- Carries torque from a bevel gear to the reducer that turns a robot's tool: 6 N m steady, 15 N m at peak, at up to 3,700 rpm, both ways.
- Stations along the shaft, from the point where the gear axes cross:
  - gear, bore 20 mm with keyway, from 19 to 38 mm; a 1 mm shim behind it sets its mesh;
  - two ball bearings 20 x 42 x 12 mm, from 50 to 62 and from 86 to 98 mm;
  - an oil seal for a 20 mm shaft, from 77 to 84 mm;
  - the reducer's input, a keyed bore of 20.05 mm that slides on, starting at 124 mm and 60 mm deep.
- The gear pushes toward the bearings in one sense of turning, and pulls away much more weakly in the other. It runs in oil.
- 400 a year.

Gear, bearings, seal and reducer all go on a nominal 20 mm shaft, so the shaft is one diameter with a single collar. The collar is 25 mm across and fills the space from 39 to 50 mm: shim and gear bear on one side, the first bearing on the other, and the gear's push passes straight through.

It is turned from C45 and ground to 20.012 mm, a light press fit for gear and bearings, which also holds the gear's weak pull. The reducer slides on with 0.04 mm of play. Both ends have 0.5 mm chamfers to start them.

At 3,700 rpm the oil seal's lip rubs at 3.9 m/s and wants a track of at least 45 HRC; on plain C45 it would wear a groove and leak. So the shaft is induction hardened to 55 HRC from 75 to 86 mm, and this track is then ground without feed, so that no spiral marks pump oil past the lip. The first bearing crosses the track on its way to the collar, and goes on warm so as not to score it: 100 K widen its bore by 0.024 mm, twice the press.

Two keyways, 2.5 mm deep, take 6 x 4 x 16 mm keys, at 29 mm in the gear and at 142 mm in the reducer. At peak a key carries 15 N m / 10 mm = 1,500 N. On 10 mm of straight flank, 2 mm high in the shaft, that is 75 MPa, which C45 bears unhardened. The shaft ends at 156 mm, 32 mm inside the reducer.

The model, in CadQuery:

```python
"""A6 input shaft."""

import cadquery as cq

TIGHT = 0.012

SHAFT_D, COLLAR_D, KEY_W, KEY_H, KEY_L, KEYWAY_DEPTH = 20, 25, 6, 4, 16, 2.5  # keys DIN 6885-3
MITRE_FRONT, MITRE_BACK = 19, 38  # front and back: from the cones' apex
SHIM_T = 1

# stations from the apex
START, END = MITRE_FRONT, 156
COLLAR = (MITRE_BACK + SHIM_T, 50)
KEYS = (29, 142)

seat, collar, edge = (SHAFT_D + TIGHT) / 2, COLLAR_D / 2, 0.5

# The oil seal's track, from 75 to 86, is induction hardened to 55 HRC and ground without feed
shaft = (
    cq.Workplane("XZ")
    .polyline(
        [
            (0, START),
            (seat - edge, START),
            (seat, START + edge),
            (seat, COLLAR[0]),
            (collar, COLLAR[0]),
            (collar, COLLAR[1]),
            (seat, COLLAR[1]),
            (seat, END - edge),
            (seat - edge, END),
            (0, END),
        ]
    )
    .close()
    .revolve(360, (0, 0, 0), (0, 1, 0))
)

# Round-ended keyways along z, on the +x side of the shaft
keyways = (
    cq.Workplane("YZ", origin=(SHAFT_D / 2 - KEYWAY_DEPTH, 0, 0))
    .pushPoints([(0, station) for station in KEYS])
    .slot2D(KEY_L, KEY_W, 90)
    .extrude(KEY_H)
)

result = shaft.cut(keyways)
```
